One of two small wheels under the heels of a rolling toy robot. This one is fast on the axle, and must also keep the axle from sliding out of the base.

- Axle: steel, diameter 2, with a straight knurl of 2.18 over its crests under the wheel. Its axis lies 6.0 mm above the floor.
- The wheel turns in a slot of the base, 4.8 mm wide and 13 mm long, with a bearing for the axle on each side.
- Load: 19 N, when the toy is pressed down with 110 N on its head. In play it carries about 0.6 N.
- Hard, smooth floors indoors. It isn't driven, so it needs no grip.
- The axle is pushed through from the side once the wheel stands in its slot.
- 200,000 a year.

With the axle 6 mm up, the wheel is 12 mm across. I make it 4 mm wide, which leaves 0.4 mm to each side of the slot. That play also limits how far the axle can wander, since the wheel is fixed to it.

ABS is hard enough for 19 N, and without a driven tread there is no need for rubber. Moulded solid, the wheel would sink in the middle. It is hollowed from the outer side, leaving a rim of about 1.5 mm, a web of 1.8 mm and a hub of 5 mm.

The hub keeps the full 4 mm of length, because the press fit alone holds the axle in the base. Its bore is 1.98 mm, 0.2 mm under the knurl, with a chamfer at each end to guide the axle in.

The tread's edges are bevelled by 0.6 mm. The gate lies in a dimple of the inner face, where its stub can't touch the slot.

The model, in CadQuery:

```python
"""Rear wheel. Pressed on, it keeps the axle in the base. z runs along the axle, outward from the wheel's inner face at z = 0."""

import cadquery as cq

GATE_SINK, GATE_SINK_W = 0.6, (1.5, 2.3)
TIGHT_R = 0.99
GEAR_GATE_X = 3.5
REAR_WHEEL_R = 6
REAR_WHEEL_W = 4


def turned(profile):
    """A body of revolution about z, from (radius, z) all round its section."""
    return cq.Workplane("XZ").polyline(profile).close().revolve(360, (0, 0), (0, 1))


def hole(radius, length, lead=0.2):
    """A bore for a 2 mm shaft, with a lead-in at both ends."""
    return turned([(0, 0), (radius + lead, 0), (radius, lead), (radius, length - lead), (radius + lead, length), (0, length)])


def gate_dimple(depth=GATE_SINK):
    floor, mouth = (width / 2 for width in GATE_SINK_W)
    return turned([(0, 0), (mouth, 0), (floor, depth), (0, depth)]).translate((GEAR_GATE_X, 0, 0))


bore_r = TIGHT_R

r, w = REAR_WHEEL_R, REAR_WHEEL_W
wheel = (
    turned([(0, 0), (r - 0.6, 0), (r, 0.6), (r, w - 0.6), (r - 0.6, w), (r - 1.5, w), (r - 1.6, 1.8), (2.5, 1.8), (2.4, w), (0, w)])
    .cut(hole(bore_r, w))
    .cut(gate_dimple())
)

result = wheel
```
